- Closes a conveyor's control cabinet against hosing (IP65 wanted).
- Datum: centre of the door opening, on the cabinet's front face.
- Opening: 182 wide, 298 high, in 1.5 mm sheet.
- Seal: soft foam, 10 x 10, glued round the opening, 206 x 322 outside. It is to be squeezed to 7 mm, which takes about 250 N in all.
- A flat ring, cut to suit, is welded into the door, flush with its rim, and presses on the seal.
- Two hinges on the right, 220 apart, axis 112 from the centre and 12 in front of the cabinet.
- Quarter-turn lock, 67 left of centre: 22 mm body with four flats, 20 across. Its cam grips the back of the cabinet's front sheet, 27.5 behind the door's outer face.
- A roof's drip edge hangs 37 in front of the cabinet, 34 above the seal's top.
- 30 a year.

The seal pushes back with 250 N, held at one lock and two hinges, so the door must not bow. A flat sheet would. I fold 1.5 mm stainless 304 up on all four sides into a pan and weld the corners shut, which also keeps water out of the rim.

The pan is 210 x 326 outside, 2 mm beyond the seal all round. Its depth follows from the lock: 27.5 less the cabinet's 1.5 mm sheet and the 7 mm seal leaves 19. The face then stands 26 mm out, 11 behind the roof's drip edge, so water falls in front of it. The right-hand edge ends 7 mm from the hinge axis.

The lock's hole is 22.5 mm across with four flats, 20.2 apart. They stop the body from turning when the key is used, without relying on its nut.

The part in CadQuery (millimetres):

```python
"""Cabinet door. The origin is in the middle of its outer face, 26 in front of the cabinet's front face; x points right, y down and z into the cabinet."""

import cadquery as cq

SIDES = (-1, 1)
SHEET = 1.5
SLIP = 0.2  # play of a pin or spigot in a cut hole
CABINET_X = 525
DOOR_W = 210
DOOR_H = 326
DOOR_DEPTH = 19
LOCK_X = 458
LOCK_D = 22
LOCK_FLATS = 20  # they key the body in the door


def channel(plane, width, height, t, bend):
    """Section of a folded U that stands on y = 0, by its outside sizes."""
    outer = bend + t
    return (
        cq.Workplane(plane)
        .moveTo(-width / 2, height)
        .vLineTo(outer)
        .tangentArcPoint((outer, -outer))
        .hLineTo(width / 2 - outer)
        .tangentArcPoint((outer, outer))
        .vLineTo(height)
        .hLine(-t)
        .vLineTo(outer)
        .tangentArcPoint((-bend, -bend))
        .hLineTo(-width / 2 + outer)
        .tangentArcPoint((-bend, bend))
        .vLineTo(height)
        .close()
    )


def pan(length, width, depth):
    """Sheet folded up on four sides; the walls meet edge to edge for the corner welds."""
    corner, seam = 2 * SHEET, 0.2
    part = cq.Workplane("XY")
    for plane, span, run in (("XZ", length, width), ("YZ", width, length)):
        folded = channel(plane, span, depth, SHEET, SHEET).extrude(run / 2 - corner, both=True)
        walls = (
            cq.Workplane(plane)
            .pushPoints([(way * (span - SHEET) / 2, (corner + depth) / 2) for way in SIDES])
            .rect(SHEET, depth - corner)
            .extrude(run / 2 - SHEET - seam, both=True)
        )
        part = part.add(folded.union(walls))
    return part.combine()


lock_hole = (
    cq.Workplane("XY")
    .center(LOCK_X - CABINET_X, 0)
    .circle(LOCK_D / 2 + 0.25)
    .extrude(SHEET)
    .intersect(
        cq.Workplane("XY")
        .center(LOCK_X - CABINET_X, 0)
        .rect(LOCK_FLATS + SLIP, LOCK_FLATS + SLIP)
        .extrude(SHEET)
    )
)

result = pan(DOOR_W, DOOR_H, DOOR_DEPTH).cut(lock_hole)
```
